- Hinge for the sprung wheel arm of a small cleaning robot. The arm swings 27° each time a wheel drops or recovers.
- Datum: the arm's face that looks at the bearing block.
- The plastic arm can grip the pin from 0 to 8 mm beyond the datum, with free depth to 14 mm.
- The plastic bearing block starts 0.3 mm before the datum and is 26.7 mm long. The arm must turn in it and not slide off.
- Both bores will be made to suit the pin, up to 6 mm.
- Worst bending moment, at the datum: 0.33 N m, from the tyre's push and the arm's spring.
- Fitted on the bench from the block's side. Damp floors, dust, no upkeep.
- 120,000 a year.

At 120,000 a year a headed pin beats a turned one: the head is upset from wire and almost nothing is wasted. I use C10C steel, zinc plated against damp.

The shank is 5 mm. Its section modulus is π × 5³ / 32 = 12.3 mm³, so 0.33 N m gives 27 MPa, far below the steel's yield, and the pin stays straight in its long bearing. Length follows from the stack: 0.2 mm free under the head, 26.7 mm of block, 0.3 mm of gap and 8 mm of grip make 35.2 mm, and I take 36 mm under the head.

The head is 8 mm across and 1.6 mm high, and holds the block on. A knurl 7 mm long is rolled near the tip after heading, wholly within the arm, so it never rubs in the bearing. It is straight, with 32 ridges from 28.4 to 35.4 mm under the head, and 5.15 mm over its crests once plated. So it passes through the block on fitting, with a bore of 5.24 mm there, and bites 0.1 mm deep in a bore of 4.95 mm in the arm, where a plain shank would press in by only 0.025 mm a side. The tip is chamfered to start the press.

The part in CadQuery (millimetres):

```python
"""Pivot pin. The brief's datum, the arm's face, lies at z = -27.2."""

import math

import cadquery as cq

PIVOT_D = 5
PIVOT_L = 36
KNURL_D, KNURL_L, KNURL_RIDGES = 5.15, 7, 32  # KNURL_D: over the crests, once plated


def pin_profile(d, length):
    """A pin's head stands on z = 0, and its shank points down."""
    head = min(0.4 * d, 1.6)
    return [(0, -length), (d / 2 - 0.4, -length), (d / 2, 0.6 - length), (d / 2, 0), (0.8 * d, 0), (0.8 * d, head - 0.3), (0.8 * d - 0.3, head), (0, head)]


def knurl_profile(d):
    """Ridges that stand as far above the shank as the grooves between them lie below it."""
    radii = (KNURL_D / 2, d - KNURL_D / 2)
    angles = [math.pi * k / KNURL_RIDGES for k in range(2 * KNURL_RIDGES)]
    return [(radii[k % 2] * math.cos(a), radii[k % 2] * math.sin(a)) for k, a in enumerate(angles)]


d = PIVOT_D
length = PIVOT_L

pin = cq.Workplane("XZ").polyline(pin_profile(d, length)).close().revolve(360, (0, 0), (0, 1))

knurl_end = cq.Workplane("XY").workplane(offset=0.6 - length)  # where the tip's chamfer starts
# the shank makes way for the knurl, down to a core
pin = pin.cut(knurl_end.circle(d / 2 + 1).circle(d / 2 - 0.1).extrude(KNURL_L))
pin = pin.union(knurl_end.polyline(knurl_profile(d)).close().extrude(KNURL_L))

result = pin
```
